- Plate of the dolly on which a vacuum pump is shipped and rolled about. It joins four legs to four castors.
- Datum: the pump's axis, and the castors' mounting plane 60 mm above the ground.
- Legs: M10 rods at x ±85, y ±85 mm, each held by a nut and a 20 mm washer above and below.
- Castors: M8 stems at x ±130, y ±137 mm. A stem is 15 mm long and also takes a 1.6 mm washer and a 6.8 mm nut. The head is 36 mm across.
- Load: up to 40 kg with the shipping lid on, so 100 N per leg.
- The pump's lowest point is 42 mm above the mounting plane. The crate is 500 x 500 mm inside.
- People lift and push it by its rim.
- 300 a year.

A flat plate does this job, so it is laser-cut from 5083 and needs no bends or welds.

It is 350 mm square, which surrounds the castor heads and stays well inside the crate. The corners are cut back 30 mm. A 130 mm wide slot runs in from the right edge to 65 mm past the middle. It passes the leg washers with 10 mm to spare.

The slot leaves 110 mm of plate to carry the bending between the two sides. Two legs stand 52 mm inside their castors, so the stress is 200 N x 52 mm / (110 x 5² / 6) = 23 MPa. Soft 5083 yields at about 125 MPa.

The 5 mm thickness also suits the castor stems: plate, washer and nut take 13.4 of their 15 mm.

Holes are 11 mm for the legs and 9 mm for the castors. The outer rim is chamfered 0.5 mm on both faces, because hands grip it.

The part in FreeCAD (millimetres):

```python
"""Base."""

import FreeCAD as App
import Part
from FreeCAD import Vector

EDGE_BREAK = 0.5  # on cut edges that a hand meets
CASTOR_X, CASTOR_Y = 130, 137
BASE_W, BASE_T, BASE_CORNER, BASE_SLOT = 350, 5, 30, 130
LEG_AT = 85

half = BASE_W / 2
corner = half - BASE_CORNER
slot_r = BASE_SLOT / 2

# Square plan with cut corners, open to the slot on +x
sides = Part.makePolygon([
    Vector(0, slot_r, 0),
    Vector(half, slot_r, 0),
    Vector(half, corner, 0),
    Vector(corner, half, 0),
    Vector(-corner, half, 0),
    Vector(-half, corner, 0),
    Vector(-half, -corner, 0),
    Vector(-corner, -half, 0),
    Vector(corner, -half, 0),
    Vector(half, -corner, 0),
    Vector(half, -slot_r, 0),
    Vector(0, -slot_r, 0),
])
slot_end = Part.Arc(Vector(0, -slot_r, 0), Vector(-slot_r, 0, 0), Vector(0, slot_r, 0)).toShape()
plan = Part.Face(Part.Wire(sides.Edges + [slot_end]))
base = plan.extrude(Vector(0, 0, BASE_T))

# Break the outline's top and bottom edges, not the upright ones
rim = [e for e in base.Edges if abs(e.CenterOfMass.z - BASE_T / 2) > BASE_T / 4]
base = base.makeChamfer(EDGE_BREAK, rim)

holes = []
for x_side in (-1, 1):
    for y_side in (-1, 1):
        holes.append(Part.makeCylinder(11 / 2, BASE_T + 2, Vector(x_side * LEG_AT, y_side * LEG_AT, -1)))
        holes.append(Part.makeCylinder(9 / 2, BASE_T + 2, Vector(x_side * CASTOR_X, y_side * CASTOR_Y, -1)))
base = base.cut(holes)

result = base
Part.show(result)
```
